Design the push key that sits between a fingertip and a small switch on a control panel. There are two on each unit, 6,000 a year.

Heights are from the shoulder of the switch's stem. Above the shoulder the stem is a 2.4 mm square, 3 mm high, and the key must hold on to it without glue. The panel's steel runs from 10.2 to 11.7 mm, with a 0.25 mm film on top, and has a 12 mm round hole on the switch's axis. The switch moves 0.25 mm at 1.6 N and returns by itself. The key must still stand above the film when pressed, and must not come out through the panel if it works loose from the stem.

Behind the panel, a lamp's edge is 8 mm from the axis. The electronics are mains-fed, so use a flame-retardant grade.

The key must grip a small square stem, fill a round hole and be unable to leave it. Moulding makes all that in one piece, in PC-ABS V0.

The cap is 11 mm across, 0.5 mm clear of the hole all round. Its top is at 12.5 mm, so it stands 0.55 mm above the film, and 0.3 mm when pressed. At the foot of the skirt a 13.4 mm flange is wider than the hole and keeps the key in. It rests 0.5 mm behind the panel, so it never holds the switch down, and it clears the lamp by 1.3 mm.

The stem's socket is 2.6 mm square, with four round ribs that leave 2.32 mm between them. The 2.4 mm stem crushes them by 0.04 mm each. That grips firmly without needing a close tolerance on the whole socket.

The top and skirt are 1.2 mm thick, and the centre post is cored right up to the top, so no solid lump sinks the visible face. The post's wall is still up to 1.4 mm thick where it meets the top, twice the 0.7 mm that would keep the face clean, so a faint ring may show there. Give the top a fine matt texture in the mould to hide it.

The part in CadQuery (millimetres):

```python
"""Key. Four crush ribs grip the switch's square head, and a flange keeps it behind the faceplate; z = 0 lies on the stem's shoulder."""

import cadquery as cq

POST = 16
KEY_D = 11
KEY_PROUD, KEY_SKIRT, KEY_WALL, KEY_FLANGE, STEM_RIM = 0.8, 4, 1.2, 13.4, 4.3
DRAFT = 0.6
ROOT = 0.4

top, wall = POST + KEY_PROUD - STEM_RIM, KEY_WALL
skirt = top - KEY_SKIRT

key = (
    cq.Workplane("XZ")
    .polyline(
        [
            (0, 0),
            (2.35, 0),
            (2.45, top - wall),
            (KEY_D / 2 - wall, top - wall),
            (KEY_D / 2 - wall + 0.05, skirt),
            (KEY_FLANGE / 2, skirt),
            (KEY_FLANGE / 2 - 0.02, skirt + wall),
            (KEY_D / 2 + 0.05 * (1 - wall / KEY_SKIRT), skirt + wall),
            (KEY_D / 2, top),
            (0, top),
        ]
    )
    .close()
    .revolve(360, (0, 0, 0), (0, 1, 0))
)
key = key.faces(">Z").edges().fillet(0.5)
key = (
    key.edges("%CIRCLE")
    .filter(lambda e: abs(e.Center().z - (top - wall)) < 0.01)
    .fillet(ROOT)
)

ribs = cq.Workplane("XY").polarArray(1.56, 0, 360, 4).circle(0.4).extrude(3.2)
socket = cq.Workplane("XY").rect(2.6, 2.6).extrude(3.2).cut(ribs)
core = (
    cq.Workplane("XY", origin=(0, 0, 3.2))
    .rect(2.3, 2.3)
    .extrude(top - wall - 3.2, taper=DRAFT)
)

result = key.cut(socket).cut(core)
```
